- Four of these narrow the gap between a mower's round cutting deck and the ground. They stop thrown stones, and give way to grass and bumps.
- Datum: the lower edge of the deck's steel rim, inside radius 427.7 mm. It runs 25 to 195 mm above the ground, as the cutting height is set.
- The rim has 6.6 mm holes 17 mm above the datum, every 18 degrees. M6 screws and a curved steel strip, 24 mm high and centred on the holes, clamp the part to the rim's inside.
- Blade tips sweep a radius of 400 mm, 5 mm above the datum.
- The guard should reach about 50 mm below the datum.
- Wet grass, sun, petrol drips; it wears and is replaced in the depot.
- 1,600 a year.

It must be stiff enough to stop a stone and soft enough to drag over a tussock, so I use 5 mm rubber sheet, of an NBR/PVC blend: natural rubber would swell in petrol and crack in the sun. Its inner face hangs at a radius of 422.7 mm, 22.7 mm outside the blade tips.

That isn't enough with a strip 24 mm high. A flap folds inward about the strip's lower edge, which is level with the blades, and 55 mm of rubber hangs below that edge, so a tussock can push a flap into them. I therefore ask the strip's designer to take it 20 mm below the datum, which makes it 49 mm high with its top where it is. It must also run the part's full 89.4 degrees: the 24 mm strip stops about 30 mm short at each end, and rubber that wide can fold in past it to the blades. The mower mustn't run with this part on the 24 mm strip. The strip is 3 mm thick and squeezes the rubber by 1 mm, so its inner face is 20.7 mm outside the tips. With the higher strip the tips are √(20.7² + 25²) = 32 mm from its lower edge, and only 30 mm of rubber hangs free below it. At the lowest cut the steel still clears flat ground by 5 mm. But it doesn't give way to bumps as the rubber does, so on rough ground the datum must stay at least 45 mm up, where the steel clears by 25 mm, as the rim does at its lowest. That costs the lowest 20 mm of cut there.

The rubber is 80 mm high: 30 mm behind the rim for the clamp, and 50 mm hanging below it. Four slits divide the hanging part into five flaps, each about 130 mm wide, so one bump lifts one flap and the others stay down. The slits end level with the rim's edge, where the steel backs the rubber. Their ends are round, with a radius of 2.5 mm, because square corners would start tears as the flaps fold.

Each flap has its own screw hole, in the middle of its width. A quarter of the rim takes five, and the part spans 89.4 degrees, so neighbours don't butt hard.

A steel-rule die cuts outline, slits and holes in one stroke from flat sheet. The rubber then bends to the rim, so no mould is needed.

CAD program (CadQuery, mm):

```python
"""Skirt, about the deck's upright axis. z = 0 lies 105 mm below the datum, the rim's lower edge."""

import math
import cadquery as cq


def sind(angle):
    return math.sin(math.radians(angle))


def cosd(angle):
    return math.cos(math.radians(angle))


Z = cq.Vector(0, 0, 1)
GA13 = 2.28
CLEAR = {3: 3.4, 4: 4.5, 6: 6.6, 8: 9, 10: 11, 12: 13, 16: 17.5}  # clearance holes by thread
DECK_Z = 190
DECK_R = 430
RIM_H = 85
RIM_IN = DECK_R - GA13
SKIRT_T = 5
SKIRT_Z = (55, 135)
SKIRT_SLIT = 5
SKIRTS = 4
FLAPS = 5
SKIRT_SCREW_Z = 122
FLAP_ANGLE = 360 / SKIRTS / FLAPS
FLAP_ANGLES = [(k - (FLAPS - 1) / 2) * FLAP_ANGLE for k in range(FLAPS)]
SKIRT_ARC = 360 / SKIRTS - 0.6


def hoop(r, t, zs, arc):
    """A rolled strip of inside radius r, about +x."""
    return (
        cq.Workplane("XZ")
        .moveTo(r, zs[0])
        .rect(t, zs[1] - zs[0], centered=False)
        .revolve(arc, (0, 0), (0, 1))
        .rotate((0, 0, 0), (0, 0, 1), -arc / 2)
    )


def radial(angle, z):
    """A workplane just inside the skirt, facing outward, with its x axis upright."""
    way = cq.Vector(cosd(angle), sind(angle), 0)
    return cq.Workplane(cq.Plane(origin=way * (DECK_R - 20) + Z * z, xDir=Z, normal=way))


result = hoop(RIM_IN - SKIRT_T, SKIRT_T, SKIRT_Z, SKIRT_ARC)
for angle in FLAP_ANGLES:
    result = result.cut(radial(angle, SKIRT_SCREW_Z).circle(CLEAR[6] / 2).extrude(30))
for angle in FLAP_ANGLES[:-1]:  # slits between the flaps, with round ends so that the folds don't tear
    result = result.cut(
        radial(angle + FLAP_ANGLE / 2, SKIRT_Z[0])
        .slot2D(2 * (DECK_Z - RIM_H - SKIRT_Z[0]), SKIRT_SLIT)
        .extrude(30)
    )
```
